Inside a server's air shroud, the fans' stream must be parted between two processors. The server is drawn upside down; x = 0 is the parting line, y = 0 the fan wall, heights count from the board (mm).

1. Part the air along x = 0, from y = 15 or less to y = 234.
2. Steer the inner part of the right-hand stream toward a heat sink that begins at x = 35, y = 90.
3. Fix to the roof: 0.75 polycarbonate sheet, inner face at 74.25. Right of x = 0 it ends at y = 176, left of it at y = 234.
4. Heat sinks reach 72.5 under the roof.
5. Pass over memory and plugs 38 high. Only at x −5 to 5, y 15 to 120 is the board clear; there, stand on it and carry about 0.5 N of the shroud's weight.
6. Spring back when knocked by a module or cable.
7. UL 94 V-0, insulating, air at 60 °C.

Yearly need: 20,000.

One strip of 0.75 mm V-0 polycarbonate, folded into a V, does the parting and the steering and gives the air a closed nose. It is die-cut and folded hot, and flexes when knocked. Being the roof's plastic, it can be ultrasonically spot-welded to it.

The long blade is 224 mm and lies just left of x = 0, flush with the roof's step. The short blade is 77 mm, turned 17°, and ends near x = 25, y = 83, ahead of the sink.

Both feet turn outward, because the narrow V has no room for a weld tip. The long blade's foot thus also finds roof beyond y = 176. The feet are one sheet thick, which keeps them 1 mm above the height of the sinks, and take three and two weld patches. They stop 2 mm short of the nose, so they can be folded first and the nose after.

The strip is 33 mm deep and passes 41 mm above the board. From 30 to 85 mm behind the nose the long blade reaches the board, with rounded ramps where it flexes.

CAD program (CadQuery, mm):

```python
"""Divider. Blade and deflector, each with a foot turned outward; the origin is on the axis of the nose,
at x = 0.75, y = 10 in the server, on the roof's inner face, and z runs from there to the board."""

import math

import cadquery as cq

T = 0.75  # thickness
R = T
BEND = R + T  # a wall's flat begins this high, and its outer face lies this far out
CORNER = 1.5
RELIEF = 2  # a fold that ends inside a blank ends at a rounded notch that reaches so far
LID_HEIGHT, LID_PLAY = 77, 2
LEFT_LENGTH = 234
TALL = LID_HEIGHT - LID_PLAY  # from the board to the roof's outer face, which lies LID_PLAY under the server's lid
STEP_RADIUS = 4
NOSE_Y = 10
BLADE_HEIGHT = 33  # at nose and tail: it passes over the memory modules
DEEP_START, DEEP_END = 30, 85  # from the nose: here the blade stands on the board and carries the inlet
RAMP, RAMP_RADIUS = 15, 10  # the slopes to its low edge, well rounded where it flexes
DEFLECTOR_LENGTH, DEFLECTOR_ANGLE = 77, 17
FOOT_WIDTH = 11.5
BLADE_WELDS, DEFLECTOR_WELDS = (27, 114, 201), (17, 58)  # from the nose
DENT_COUNT, DENT_D = (8, 3), 1.6
LONG_TIP = (3.5, 3)
DENT_DEPTH, DENT_TAPER = 0.25, 45
BLADE_LENGTH, NOSE_ANGLE = LEFT_LENGTH - NOSE_Y, 180 - DEFLECTOR_ANGLE
BLADE = cq.Location((0, 0, 0), (0, 0, 1), -90) * cq.Location((0, -R - BEND, 0))
DEFLECTOR = cq.Location((0, 0, 0), (0, 0, 1), 90 - DEFLECTOR_ANGLE) * cq.Location((0, -R - BEND, 0))
NOSE_NOTCH = [(0, BEND + RELIEF), (RELIEF, BEND + RELIEF, CORNER), (RELIEF, BEND)]  # the feet stop short of the nose fold
BLADE_EDGE = [(BLADE_LENGTH, BLADE_HEIGHT, CORNER), (DEEP_END + RAMP, BLADE_HEIGHT, RAMP_RADIUS), (DEEP_END, TALL - T, STEP_RADIUS),
              (DEEP_START, TALL - T, STEP_RADIUS), (DEEP_START - RAMP, BLADE_HEIGHT, RAMP_RADIUS)]
DEFLECTOR_EDGE = [(DEFLECTOR_LENGTH, BLADE_HEIGHT, CORNER)]


def panel(outline, workplane):
    """A flat stretch of sheet that lies on the plane."""
    points = [point[:2] for point in outline]
    face = cq.Sketch().polygon([*points, points[0]])
    for x, y, radius in (point for point in outline if len(point) == 3):
        face = face.reset().vertices(cq.selectors.NearestToPointSelector((x, y, 0))).fillet(radius)
    return workplane.placeSketch(face.reset()).extrude(T)


def fold(start, end):
    """A square fold along x, from a flat on z = 0 up into a wall."""
    return (
        cq.Workplane("XZ")
        .moveTo((start + end) / 2, T / 2)
        .rect(abs(end - start), T)
        .revolve(90, (0, BEND), (1, BEND))
    )


def dents(x, y, pitch=LONG_TIP):
    """What the weld tip presses into the top of a foot, a patch around the centre."""
    tip_radius = DENT_D / 2 - DENT_DEPTH * math.tan(math.radians(DENT_TAPER))
    dent = cq.Solid.makeCone(tip_radius, DENT_D / 2, DENT_DEPTH)
    return (
        cq.Workplane("XY", origin=(x, y, T - DENT_DEPTH))
        .rarray(*pitch, *DENT_COUNT)
        .eachpoint(lambda loc: dent.moved(loc), True)
    )


welded = True

divider = (
    cq.Workplane("XZ")
    .moveTo(-BEND, BEND + RELIEF)
    .rect(T, BLADE_HEIGHT - BEND - RELIEF, centered=False)
    .revolve(NOSE_ANGLE, (0, 0), (0, 1))
)
for frame, way, length, edge, welds in ((BLADE, -1, BLADE_LENGTH, BLADE_EDGE, BLADE_WELDS),
                                        (DEFLECTOR, 1, DEFLECTOR_LENGTH, DEFLECTOR_EDGE, DEFLECTOR_WELDS)):
    near, far = way * RELIEF, way * length
    outline = [*NOSE_NOTCH, (length, BEND), *edge, (0, BLADE_HEIGHT)]
    wall = panel([(way * x, *rest) for x, *rest in outline], cq.Workplane("XZ", origin=(0, BEND, 0)))
    foot = panel([(near, 0), (near, -FOOT_WIDTH, CORNER), (far, -FOOT_WIDTH, CORNER), (far, 0)], cq.Workplane("XY"))
    if welded:
        for weld in welds:
            foot = foot.cut(dents(way * weld, -FOOT_WIDTH / 2))
    side = wall.union(fold(near, far)).union(foot)
    divider = divider.union(cq.Workplane(obj=side.val().moved(frame)))

result = divider
```
